Radiators leave our works empty and may stand in a yard for weeks. This piece shuts each oil opening against rain, dust and damp air, and a fitter pulls it out with pliers just before bolting up.

Depths run back from the flange's gasket face. The bore is 86 mm, with a groove 87.2 mm in diameter from depth 8 to 12. At 14 mm lies the square end of a pipe with an 81.7 mm bore. The gasket face is oiled and must stay clear, so nothing may stand proud of it.

Sun can warm the trapped air by 30 K, which pushes outward with about 60 N. It should go in by hand, without tools or screws. Quantity: 4,000 a year, each used once.

A soft snap-in plug needs no screws and leaves the face free. LDPE is flexible enough to pass the bore and cheap enough to throw away, and injection moulding forms the bead and tab in one shot.

The rim is a trough with walls about 1.2 thick, which can flex inward. Its bead is 87.8 in diameter, so each side gives 0.9 to pass the 86 bore. It then springs into the groove and presses on the groove's floor with 0.3 of interference a side, which makes the seal. The trough stands on the pipe's end, so the cap cannot be pushed in too far.

The lid is 75 across and flat. Near its edge stands a tab, 20 wide and 7 high, for pliers; pulling there peels the bead out from one side. The tab ends 1 behind the gasket face.

I estimate that the cap holds 150 N against the 60 N push, to be tested.

CAD program (build123d, mm):

```python
"""Shipping cap. A flat lid in a springy trough, which stands on the pipe's end at z = 0; the bead is drawn at its free size."""

from build123d import *

flange_bore = 86
cap_groove_d = 87.2
cap_d, cap_h, lid_d = flange_bore - 0.6, 6, 75
cap_wall, cap_draft, cap_fillet = 1.2, 0.2, 0.4
bead_d, bead_z, brim_d = cap_groove_d + 0.6, 4.5, flange_bore + 0.4  # snaps into the flange's groove and seals on its floor
pull_w, pull_h, pull_x = 20, 7, 35  # a tab for pliers, which peels the bead out from one side

lid_r, ceiling = lid_d / 2, cap_h - cap_wall
with BuildPart() as cap:
    with BuildSketch(Plane.XZ) as section:
        Polygon((0, ceiling), (lid_r - cap_wall, ceiling), (lid_r - cap_wall + cap_draft, 0), (cap_d / 2, 0), (bead_d / 2, bead_z),
                (brim_d / 2, cap_h), (cap_groove_d / 2 - cap_wall, cap_h), (flange_bore / 2 - cap_wall, cap_wall),
                (lid_r + cap_draft, cap_wall), (lid_r, cap_h), (0, cap_h), align=None)
        fillet(section.vertices().filter_by(lambda v: v.X > 0 and round(v.Y, 1) in (cap_wall, ceiling)), cap_fillet)
    revolve(axis=Axis.Z)
    with BuildSketch(Plane.XY.offset(cap_h)):
        with Locations((pull_x, 0)):
            Rectangle(cap_wall, pull_w)
    extrude(amount=pull_h, taper=1)

result = cap.part
```
